On the right side of a dough roller, a taut 0.35 mm wire comes off the roller and must be turned toward its tensioner. This part holds the turning point. Datum: the front end of a flat seat on the upright; distances along the seat, forward or rearward.

- M4 threads in the seat, 10 and 23 mm rearward. A guide knob turns on the front screw, outside the part.
- The wire passes through the part from inside 51.5 mm forward, then runs rearward along its outer face to the knob. It arrives from below and behind, about 12° off square to the part. It pulls inward with 60 N and slides when it is tightened.
- A bearing boss lies under the part. Its face slopes away from the seat's plane, is 3 mm below it at 28.5 mm forward, and ends at 31 mm. It may be used as a support.
- Damp crumbs, wet cloth. 1,500 a year.

A flat strip screwed to the seat is the simplest arm: S235, 84 × 10 × 3 mm, laser cut and zinc plated.

As a plain cantilever it would bend at the seat's edge with 60 × 51.5 = 3.1 N m. That is 206 MPa, too near the 235 MPa at which this steel yields, and the eye would give by over half a millimetre. The boss offers a prop, so I put a 3.97 mm hole 30.5 mm forward for a pressed 4 mm pin that stands 3 mm proud and rests on the boss. The bending is then greatest at that hole, about 60 × 21 = 1.26 N m on what the hole leaves, or 139 MPa. A laser holds a hole only to about 0.1 mm, too roughly for this press fit, so the hole is cut small and reamed to 3.97 mm after plating.

The wire goes through a 2 mm eye. Its outer edge is rounded to a 2 mm radius, because the wire turns there under load and would be cut by a sharp corner. The inner edge is rounded too, to a 0.5 mm radius: the wire bends over it by about 12° and presses on it with 60 × 2 sin 6° = 12.5 N, so a sharp edge would cut into it as it slides.

The two screw holes are 4.5 mm, for M4.

The part in CadQuery (millimetres):

```python
"""Wire arm. x runs to the rear from the arm's root, z outward."""

from math import radians, tan
import cadquery as cq

STRIP_T = 3
STRIP_H = 10
ARM_SPLAY = 6
ARM_FRONT, ARM_BACK, ARM_EYE, ARM_SCREWS = -56, 28, -51.5, (10, 23)  # along the arm from its root
EYE_D, EYE_R, PROP_D, PROP_HOLE, PROP_L = 2, 2, 4, 3.97, 6
EYE_INNER_R = 0.5
ARM_PROP = -(PROP_L - STRIP_T) / tan(radians(ARM_SPLAY)) - PROP_D / 2  # a pin props the arm on the boss against the wire's pull

arm = (
    cq.Workplane("XY", origin=((ARM_FRONT + ARM_BACK) / 2, 0, 0))
    .box(ARM_BACK - ARM_FRONT, STRIP_H, STRIP_T, centered=(True, True, False))
    .edges("|Z")
    .fillet(1.5)
)
arm = arm.faces(">Z").workplane(origin=(0, 0, 0)).pushPoints([(ARM_EYE, 0)]).hole(EYE_D)
arm = arm.faces(">Z").edges(cq.selectors.RadiusNthSelector(0)).fillet(EYE_R)  # the wire slides over this
arm = arm.faces("<Z").edges(cq.selectors.RadiusNthSelector(0)).fillet(EYE_INNER_R)  # and bends a little over this
arm = (
    arm.faces(">Z")
    .workplane(origin=(0, 0, 0))
    .pushPoints([(ARM_PROP, 0)])
    .hole(PROP_HOLE)
    .faces(">Z")
    .workplane(origin=(0, 0, 0))
    .pushPoints([(at, 0) for at in ARM_SCREWS])
    .hole(4.5)
)

result = arm
```
